This shelf joins a laser housing of about 17 kg to a lifting carriage, and must let the housing shift 10 mm forward or back so that the beam can be centred over a belt. Take as datum the middle of its inner edge, with the fixed column 1 mm behind: it lies on a 12 mm thick upright plate with M5 threads 6 mm out at -60, 0 and 60 mm, and on two 10 mm gussets at ±45 mm with M5 threads 44 and 88 mm out, which end 116 mm out, while the housing above has M6 threads 45 and 169 mm out at ±75 mm. The carriage's two ears, to which the upright plate's back is screwed, reach up to the shelf's top in line with the datum, 66 to 78 mm to each side. The housing's weight acts 40 mm forward of the middle, a hand may add 200 N at 262 mm forward and 328 mm out, and 200 shelves are built yearly.

The housing lies flat on this part, so its top must stay clear. All seven M5 screws are countersunk, and the M6 screws come from below.

I use a plate of 196 x 200 x 10 mm in 6061-T6. The hand and the offset weight give about 59 N m, which over 150 mm puts 390 N on the front pair of screws; with half the vertical load that makes about 580 N. At the end of their slots these screws act 40 mm outside the gusset's middle. That is 23 N m on a section of 2,900 mm3 beside the countersinks, or 8 N/mm2. Past the gussets' ends, 540 N x 53 mm on 3,300 mm3 give 9. The thickness thus serves stiffness, which keeps the beam still.

Four slots, 7.2 mm wide with 20 mm between end centres, give the 10 mm of shift each way. The laser cuts outline and slots; the countersinks are drilled. A straight inner edge would have no room before the carriage's ears: a shelf that stands 0.2 mm proud of the upright plate would hold that plate off them and tilt the housing. So this edge has two notches, 1 mm deep and from 64 to 80 mm to each side, which leave the ears 1 mm in front and 2 mm at each flank. Silver anodising keeps the sliding face hard and clean.

The model, in build123d:

```python
"""Ledge. The slotted shelf under the laser.

The origin is the middle of its underside: the inner edge lies at x = 98, out is -x and forward is -y.
"""

from functools import cache
from typing import NamedTuple
from build123d import *

UP = (0, 0, 1)
DOWN = (0, 0, -1)
SIDES = (-1, 1)
CORNERS = [(i, j) for i in SIDES for j in SIDES]
CLEARANCE = {3: 3.4, 4: 4.5, 5: 5.5, 6: 6.6, 8: 9}
CAP = "ISO4762"
SUNK = "ISO10642"
WASHER_T = 1.6  # M6
HEAVY = 2
DECK_Z = 623
FRAME_Z = DECK_Z + HEAVY
FRAME_H = 120
TABLE_T = 12
TABLE_Z = FRAME_Z + FRAME_H + TABLE_T
COLUMN_X = 58
COLUMN_Y = -5
COVER_X = -36
CARRIAGE_Z = 381
CARRIAGE_H = 81
WING_GAP = 1
EAR_X = COVER_X - WING_GAP
COLUMN_HALF = 65
EAR = 12
EAR_Y = COLUMN_HALF + WING_GAP
NOTCH_DEEP, NOTCH_GAP = 1, 2  # room before and beside the carriage's ears
BACKPLATE_T, LEDGE_T, LEDGE_L, LEDGE_W, LEDGE_SLOT = 12, 10, 196, 200, 20
GUSSET_Y = 45
LASER_X = -86
FLOOR = Location()


def seat(frame, point, way=UP, across=None):
    """The place at a point of a frame whose z points along way."""
    return frame * Plane(point, x_dir=across, z_dir=way).location


def spot(place, point=(0, 0, 0)):
    return tuple((place * Pos(point)).position)


COLUMN = Pos(COLUMN_X, COLUMN_Y, TABLE_Z)
CARRIAGE_AT = COLUMN * Pos(0, 0, CARRIAGE_Z)
BACKPLATE_AT = CARRIAGE_AT * Pos(EAR_X - BACKPLATE_T / 2, 0, 0)
LEDGE_AT = CARRIAGE_AT * Pos(EAR_X - LEDGE_L / 2, 0, CARRIAGE_H - LEDGE_T)
GUSSET_AT = [CARRIAGE_AT * Pos(EAR_X - BACKPLATE_T, j * GUSSET_Y, CARRIAGE_H - LEDGE_T) for j in SIDES]
LASER_Z = TABLE_Z + CARRIAGE_Z + CARRIAGE_H


class Screws(NamedTuple):
    name: str
    kind: str
    d: int
    length: int
    seats: list


LEDGE_SCREWS = Screws("Ledge screw", SUNK, 5, 20, [seat(p, (-x, 0, LEDGE_T)) for p in GUSSET_AT for x in (32, 76)]
                      + [seat(BACKPLATE_AT, (0, y, CARRIAGE_H)) for y in (-60, 0, 60)])
LASER_SCREWS = Screws("Laser screw", CAP, 6, 20, [seat(FLOOR, (LASER_X + i * 62, COLUMN_Y + j * 75, LASER_Z - LEDGE_T - WASHER_T), DOWN) for i, j in CORNERS])


@cache
def turned(*profile):
    """A solid of revolution about z through (radius, z) corners."""
    with BuildPart() as solid:
        with BuildSketch(Plane.XZ):
            Polygon(*profile, align=None)
        revolve(axis=Axis.Z)
    return solid.part


def cut(place, seats, tool):
    """Takes the tool out of the piece that stands at place, once at each seat."""
    with Locations(*[place.inverse() * s for s in seats]):
        add(tool, mode=Mode.SUBTRACT)


def clear(place, *sets):
    """Clearance holes."""
    for screws in sets:
        r, head = CLEARANCE[screws.d] / 2, 1.12 * screws.d
        mouth = ((head, 0), (r, r - head)) if screws.kind == SUNK else ((r, 0),)
        cut(place, screws.seats, turned((0, 0), *mouth, (r, -screws.length), (0, -screws.length)))


with BuildPart() as ledge:
    with BuildSketch():
        RectangleRounded(LEDGE_L, LEDGE_W, 4)
        with Locations(*[(LEDGE_L / 2, j * (EAR_Y + EAR / 2)) for j in SIDES]):
            Rectangle(2 * NOTCH_DEEP, EAR + 2 * NOTCH_GAP, mode=Mode.SUBTRACT)  # the ears never touch this edge
        with Locations(*[spot(LEDGE_AT.inverse() * p)[:2] for p in LASER_SCREWS.seats]):
            SlotCenterToCenter(LEDGE_SLOT, CLEARANCE[LASER_SCREWS.d] + 0.6, rotation=90, mode=Mode.SUBTRACT)
    extrude(amount=LEDGE_T)
    clear(LEDGE_AT, LEDGE_SCREWS)

result = ledge.part
```
